We need the lower, fixed contact of a 12 kV vacuum interrupter. It carries 1,250 A, must break 25 kA and has to stay closed through a 63 kA peak without welding fast.

Take the plane where the contacts meet as z = 0, with z upward. The copper stem below ends at z = -10 with a face of 36 mm diameter and a spigot of 20 mm diameter, 3 mm high. The joint is furnace-brazed.

The moving contact above has 62 mm diameter. Four spiral slots run outward through it, anticlockwise seen from above, to drive the arc round. It lands at about 0.6 m/s, presses with 2,600 N and opens by 11 mm. Both contacts stand in a metal shield of 85 mm bore, to which the arc must not jump.

The pair may burn away by 3 mm in all over 10,000 operations. High vacuum, so no gas from the material. 1,500 a year.

An arc that stands still would melt a pit, so this contact has to keep it moving together with its partner. I make it of sintered copper-chromium: the copper carries current and the chromium makes welds brittle enough to break open. The slots are milled.

It is a disc of 62 mm, equal to its partner, which leaves 11.5 mm to the shield. Four slots, 3 mm wide, spiral outward anticlockwise seen from above. The part is thus the mirror image of the upper contact, and both push the arc the same way. A turned-over copy would push against it.

The middle is sunk by 2 mm over 20 mm diameter. The contacts therefore touch outside it, where the slots begin, and not on the axis. This has to last while the faces that touch burn away by 3 mm in all. Two middles sunk by 1 mm would make only 2 together, and for the last 1 mm the contacts would meet on the axis, where no slot drives the arc. I ask the designer of the upper contact to sink its middle by 2 mm as well. That makes 4, of which 1 is left at the end.

The disc is 10 mm thick, with a 3 mm pocket for the stem's spigot. The sunk middle lies right over it and leaves 5 mm there. Even if this side alone lost all 3 mm, in the middle too, 2 would remain over the pocket. The face's rim is rounded to 3 mm, since a sharp edge would draw the field toward the shield.

The part in OpenSCAD (millimetres):

```openscad
// Fixed contact.

$fn = 180;

ORIGIN = [0, 0];
CONTACT_D = 62;
CONTACT_T = 10;
SPIGOT_D = 20;
SPIGOT_H = 3;
SLOT_W = 3;
TIP_R = 1.5;
eps = 0.01;

function polar(centre, radius, angle) =
    centre + radius * [cos(angle), sin(angle)];

function arc(centre, radius, from, to, steps = 24) =
    [for (i = [0 : steps]) polar(centre, radius, from + (to - from) * i / steps)];

// Centre of the circle through three points
function circle_centre(a, b, c) =
    let (u = b - a, v = c - a)
    a + [v.y * (u * u) - u.y * (v * v), u.x * (v * v) - v.x * (u * u)] / (2 * cross(u, v));

// Round-ended slot along the arc through three points, counterclockwise
module slot_arc(start, middle, end, width) {
    centre = circle_centre(start, middle, end);
    radius = norm(start - centre);
    from = atan2(start.y - centre.y, start.x - centre.x);
    to = atan2(end.y - centre.y, end.x - centre.x);
    polygon(concat(
        arc(centre, radius + width / 2, from, to),
        arc(end, width / 2, to, to + 180),
        arc(centre, radius - width / 2, to, from),
        arc(start, width / 2, from + 180, from + 360)
    ));
}

module petals() {
    r = CONTACT_D / 2;
    offset(r = TIP_R) offset(delta = -TIP_R)
        difference() {
            circle(r);
            for (angle = [0 : 90 : 270])
                rotate(angle)
                    slot_arc(polar(ORIGIN, 15, 0), polar(ORIGIN, 24, 45), polar(ORIGIN, r + 3, 70), SLOT_W);
        }
}

// Corners (r, z) of a round piece
module half_section() {
    r = CONTACT_D / 2 + 0.2;
    polygon(concat(
        [[0, 2], [9, 2], [10, 0]],  // sunk deeper than half the pair's wear of 3
        arc([r - 3, 3], 3, -90, 0),
        arc([r - 2, CONTACT_T - 2], 2, 0, 90),
        [[0, CONTACT_T]]
    ));
}

// Four spiral slots drive the arc round the face, which lies on z = 0
module moving_contact() {
    difference() {
        intersection() {
            translate([0, 0, -eps])
                linear_extrude(CONTACT_T + 2 * eps) petals();
            rotate_extrude() half_section();
        }
        translate([0, 0, CONTACT_T - SPIGOT_H])
            cylinder(d = SPIGOT_D, h = SPIGOT_H + eps);
    }
}

mirror([0, 0, 1]) moving_contact();
```
